A servo motor with a knurled 1.5 mm shaft needs the gear that starts its reduction, turning at up to 17,200 rpm and passing 9.2 mN m at stall. It drives a hard-anodised aluminium wheel of 52 teeth, module 0.3, 20° pressure angle and profile shift −0.4, on a centre distance of 9.6 mm; measured from the motor's face, the wheel's teeth lie from 2.5 to 3.7 and can float up by 0.3, the motor's pilot ends at 0.8, and a fixed hood 4.9 mm across inside closes over at 4.2. Make 50,000 a year.

The centre distance leaves 2 × 9.6 / 0.3 − 52 = 12 teeth. Unshifted, so few would be undercut, so they are shifted out by 0.4, which also matches the wheel. The tips come to 4.44 mm and clear the hood.

The tooth force is only 9.2 / 1.8 = 5 N. Free-cutting brass carries that, is quick to turn and hob, and gives a little when it is pressed over the knurl. The wall under the teeth is 0.8 mm.

I make it 2.4 long, twice the wheel's face, for a longer grip on the shaft. It stands from 1.5 to 3.9, clear of pilot and hood. The bore is reamed and the teeth are hobbed on it, so that they run true at motor speed. They are thinned by 0.025 for backlash.

The model, in build123d:

```python
"""Motor pinion. z = 0 is its end toward the motor, 1.5 from the motor's face."""

import math
from build123d import *

STAGES = [(0.3, 12, 52), (0.3, 14, 50), (0.4, 12, 36), (0.5, 12, 31)]
SHIFT, BACKLASH, PRESSURE_ANGLE = 0.4, 0.025, 20  # pinions are shifted out, and wheels in; the backlash comes off the pinions
FINE_MODULE = STAGES[0][0]  # the wheels of these fast stages give as much backlash again, for the scatter of the moulded seats
MOTOR_PINION_H = 2.4
MOTOR_SHAFT_D = 1.5


def tip_d(module, teeth, shift):
    return module * (teeth + 2 + 2 * shift)


def thinning(module, shift):
    """What is taken off a tooth for backlash; the aluminium teeth of the two loaded stages stay full."""
    return BACKLASH if shift > 0 or module == FINE_MODULE else 0.0


def pinion_teeth(n):
    """Module, teeth and shift of the pinion of gear n; 0 is the motor's."""
    return STAGES[n][0], STAGES[n][1], SHIFT


def toothed(module, teeth, shift, topped=None):
    """Involute teeth, the first on +x; topped is the diameter that their tips are cut down to."""
    pitch_r, alpha = module * teeth / 2, math.radians(PRESSURE_ANGLE)
    base_r, root_r = pitch_r * math.cos(alpha), pitch_r - module * (1.25 - shift)
    tip_r, foot_r = (topped or tip_d(module, teeth, shift)) / 2, max(base_r, root_r)
    thickness = module * (math.pi / 2 + 2 * shift * math.tan(alpha)) - thinning(module, shift)

    def flank(r, tooth, side):
        roll = math.acos(min(base_r / r, 1))
        half = thickness / (2 * pitch_r) + math.tan(alpha) - alpha - math.tan(roll) + roll
        return Vector(r, 0).rotate(Axis.Z, tooth * 360 / teeth + side * math.degrees(half))

    radii, edges = (foot_r, (foot_r + tip_r) / 2, tip_r), []
    for k in range(teeth):
        crest, gap = Vector(tip_r, 0).rotate(Axis.Z, k * 360 / teeth), Vector(root_r, 0).rotate(Axis.Z, (k + 0.5) * 360 / teeth)
        edges += [Edge.make_three_point_arc(*(flank(r, k, side) for r in radii)) for side in (-1, 1)]
        edges += [Edge.make_three_point_arc(flank(tip_r, k, -1), crest, flank(tip_r, k, 1))]
        edges += [Edge.make_three_point_arc(flank(root_r, k, 1), gap, flank(root_r, k + 1, -1))]
        if foot_r > root_r:
            edges += [Edge.make_line(flank(root_r, k, side), flank(foot_r, k, side)) for side in (-1, 1)]
    face = Face(Wire.combine(edges)[0])
    return face if face.normal_at().Z > 0 else -face


with BuildPart() as pinion:
    extrude(toothed(*pinion_teeth(0)), amount=MOTOR_PINION_H)
    Hole(MOTOR_SHAFT_D / 2)

result = pinion.part
```
